There is a gap on top of an underwater robot's deck, above its arm, that should be filled with buoyancy. Take the arm's vertical axis and the deck's top as datums, y aft. A round housing lid, 124 mm in diameter, rises 65 mm through the deck on that axis, and a cable plug stands on it from y = 27 aft. Lifting legs begin at x = ±76, the electronics hull's anode ends at y = −88, and the space is free up to 130 mm.

The deck has two M5 threads at (±56, −67). The part must keep its volume at 30 m, in sea water, and the housing lid must not carry it. Two a year.

Buoyancy high on the robot helps it stay upright, so the block nearly fills the gap between its neighbours: 144 mm wide between the lifting legs, 106 mm long from y = −83 to 23, and 113 mm high. Rigid closed-cell foam keeps its volume at 0.30 MPa, and a sawn block needs no mould.

The housing lid would take the middle of it, so the block is hollowed from below, 128 mm in diameter and 67 mm deep. That leaves 2 mm round the lid and above it, and the block rests on the deck alone. The hollow runs out through the rear face, because the block stops short of the cable plug. The side walls are still 8 mm thick at their thinnest, and 46 mm of foam stays above.

About 1.1 litres remain. Two 11 mm holes in the solid front corners take long M5 screws with play for a sawn part. Their 8.5 mm heads would slip through, so each bears on a 25 mm washer.

The part in build123d (millimetres):

```python
"""Middle float. Hollowed from below for the lid of the arm's base.
The origin is the centre of the block: the arm's axis stands at y = 30, and the deck's top lies at z = -56.5.
The constants are places on the robot, whose y = 0 lies 15 aft of the arm's axis."""

import math
from collections import namedtuple
from build123d import *

FRAME_H = 526
PLATE = 6.35
DECK_TOP = FRAME_H + PLATE
FLOAT_GAP = 2
SIDE_WELLS = [(150, -140), (150, 10), (150, 160), (120, 350)]
SIDE_FLOAT, UNDER_FLOAT, MIDDLE_FLOAT, TAIL_FLOAT = (98, 174, -340, 280, 103), (176, 266, -90, 240, 53), (-72, 72, -98, 8, 113), (-92, 92, 48, 340, 113)
SIDE_FLOAT_BOLTS, UNDER_FLOAT_BOLTS = [(146, -280), (146, 210)], [(192, -55), (192, 210)]
MIDDLE_FLOAT_BOLTS, TAIL_FLOAT_BOLTS = [(-56, -82), (56, -82)], [(0, 88), (0, 260)]
NOSE_FLOAT, NOSE_FLOAT_BOLTS = (80, 136, -416, -341, 83), [(108, -378)]
WING_FLOAT, WING_FLOAT_BOLTS = (178, 246, -314, -250, 83), [(212, -282)]
UNIT_Y = (-180, -28, 124)
BRACKET_SCREWS = (222, 274)
CAN_Y = 215
MOTOR_BRACKET_T = 12.7
MOTOR_BRACKET_SCREWS = (254, 278)
ARM_Y = -15
CROWN_D = 124
CROWN_TOP = 597
Z = Vector(0, 0, 1)
Bore = namedtuple("Bore", "at along d depth tap tap_depth sink ream blind", defaults=(0, 0, 0, False, False))


def drilled(at, along, d, depth, ream=False, blind=False):
    return Bore(Vector(at), Vector(along), d, depth, ream=ream, blind=blind)


def pilot(h):
    """The drill's diameter: under size where a reamer follows."""
    return h.d if not h.ream else round(h.d - (0.2 if h.d <= 6 else 0.3 if h.d <= 13 else 0.5), 1)


def drill(holes):
    """Takes the holes out of the part that is being built; threads stand at their major diameter."""
    cuts = []
    for h in holes:
        r, mouth = pilot(h) / 2, (h.tap or h.d) / 2
        side = [(h.sink / 2, -1), (h.sink / 2, 0), (mouth, h.sink / 2 - mouth)] if h.sink else [(mouth, -0.01)]
        side += [(mouth, h.tap_depth), (r, h.tap_depth)] * bool(h.blind and h.tap)
        side += [(mouth, h.depth)] * (h.blind and h.ream)
        side += [(r, h.depth), (0, h.depth + 0.6 * r)] if h.blind else [(mouth, h.depth), (0, h.depth)]
        section = Face(Wire.make_polygon([(a, 0, b) for a, b in [(0, side[0][1]), *side]]))
        cuts.append(Plane(h.at, z_dir=h.along) * Solid.revolve(section, 360, Axis.Z))
    add(cuts, mode=Mode.SUBTRACT)


def both(points):
    """Each point and its twin across x = 0."""
    return [(s * p[0], *p[1:]) for s in (-1, 1) for p in points]


FIN_SCREWS = both([(x, y) for y in UNIT_Y for x in BRACKET_SCREWS] + [(x, CAN_Y - MOTOR_BRACKET_T / 2) for x in MOTOR_BRACKET_SCREWS])


def float_centre(size):
    return Vector((size[0] + size[1]) / 2, (size[2] + size[3]) / 2, 0)


def float_holes(size, bolts, wells=(), well=25):
    top = Z * size[4] / 2 - float_centre(size)
    return [drilled(top + p, -Z, 11, size[4]) for p in bolts] + [drilled(top + p, -Z, well, size[4]) for p in wells]


FLOATS = {"Side float": (SIDE_FLOAT, float_holes(SIDE_FLOAT, SIDE_FLOAT_BOLTS, SIDE_WELLS[:3])),
          "Middle float": (MIDDLE_FLOAT, float_holes(MIDDLE_FLOAT, MIDDLE_FLOAT_BOLTS)), "Nose float": (NOSE_FLOAT, float_holes(NOSE_FLOAT, NOSE_FLOAT_BOLTS)),
          "Tail float": (TAIL_FLOAT, float_holes(TAIL_FLOAT, TAIL_FLOAT_BOLTS)), "Wing float": (WING_FLOAT, float_holes(WING_FLOAT, WING_FLOAT_BOLTS)),
          "Under float": (UNDER_FLOAT, float_holes(UNDER_FLOAT, UNDER_FLOAT_BOLTS, [(x, y) for x, y in FIN_SCREWS if UNDER_FLOAT[0] < x < UNDER_FLOAT[1] and y > UNDER_FLOAT[2]], 12))}


def foam_block(name):
    (x0, x1, y0, y1, height), holes = FLOATS[name]
    with BuildPart() as piece:
        Box(x1 - x0, y1 - y0, height)
        drill(holes)
    return piece.part


CROWN_POCKET = drilled(Vector(0, ARM_Y, -MIDDLE_FLOAT[4] / 2) - float_centre(MIDDLE_FLOAT), Z, CROWN_D + 2 * FLOAT_GAP, math.ceil(CROWN_TOP - DECK_TOP) + FLOAT_GAP)

with BuildPart() as piece:
    add(foam_block("Middle float"))
    drill([CROWN_POCKET])

result = piece.part
```
